A breaker's gas accumulator sits in an opening in the casing's side, inside a welded steel rim 20 mm high. Please design the lid for it. The depot takes it off to check the gas charge.

Measured from the opening's centre, the rim is an oval 154 mm across and 236 mm long outside, and 130 by 192 mm inside. It has M8 threads at 33 mm across and 93 mm along, in all four quarters. The accumulator's end lies 8 mm below the rim's face, and it moves a few millimetres with the mechanism, so the lid may not dish inward noticeably.

The breaker gets leaned on walls and dropped on rubble: reckon with 2.5 kN on the middle of the lid. One per breaker, 200 breakers a year.

The space under the lid is needed for the accumulator's movement, so the lid is flat and stiff, with no ribs inside. I cut it from 6 mm S355.

Treated as a round plate of 65 mm radius, supported at its edge, it gives 0.55 × 2500 × 65² / (210,000 × 6³), or about 0.13 mm, under 2.5 kN. Even with some more for the oval's length, nearly all of the 8 mm stays free.

The outline repeats the rim's outside, 154 by 236 mm. A smaller lid would leave a ledge on the rim, and a larger one a lip, and either would catch on concrete.

Four 9 mm holes match the rim's threads and leave room for a little welding distortion. With only four screws, the lid comes off quickly at the depot. It is powder-coated separately from the casing, and a battered one can be replaced on its own.

The part in CadQuery (millimetres):

```python
"""Pod cover."""

import math
import cadquery as cq


def polar(centre, radius, angle):
    return (centre[0] + radius * math.cos(math.radians(angle)), centre[1] + radius * math.sin(math.radians(angle)))


def grid(xs, ys):
    return [(x, y) for x in xs for y in ys]


def both(value):
    return (-value, value)


CLEAR = {5: 5.5, 6: 6.6, 8: 9, 10: 11, 12: 13.5}  # ISO 273 medium
POD_OUTSIDE = [(8, 77), (60, 58)]
POD_COVER_T = 6
POD_SCREWS = grid(both(33), both(93))


def pod(arcs):
    """An oval round the accumulator and its foot."""
    (near, wide), (far, narrow) = arcs
    tilt = math.degrees(math.asin((wide - narrow) / (far - near)))
    return (
        cq.Workplane("XY")
        .moveTo(wide, near)
        .threePointArc(polar((0, near), wide, tilt / 2), polar((0, near), wide, tilt))
        .lineTo(*polar((0, far), narrow, tilt))
        .threePointArc((0, far + narrow), polar((0, far), narrow, 180 - tilt))
        .lineTo(*polar((0, near), wide, 180 - tilt))
        .threePointArc(polar((0, near), wide, 180 - tilt / 2), (-wide, near))
        .lineTo(-wide, -near)
        .threePointArc(polar((0, -near), wide, 180 + tilt / 2), polar((0, -near), wide, 180 + tilt))
        .lineTo(*polar((0, -far), narrow, 180 + tilt))
        .threePointArc((0, -far - narrow), polar((0, -far), narrow, -tilt))
        .lineTo(*polar((0, -near), wide, -tilt))
        .threePointArc(polar((0, -near), wide, -tilt / 2), (wide, -near))
        .close()
    )


result = (
    pod(POD_OUTSIDE)
    .pushPoints(POD_SCREWS)
    .circle(CLEAR[8] / 2)
    .extrude(POD_COVER_T)
)
```
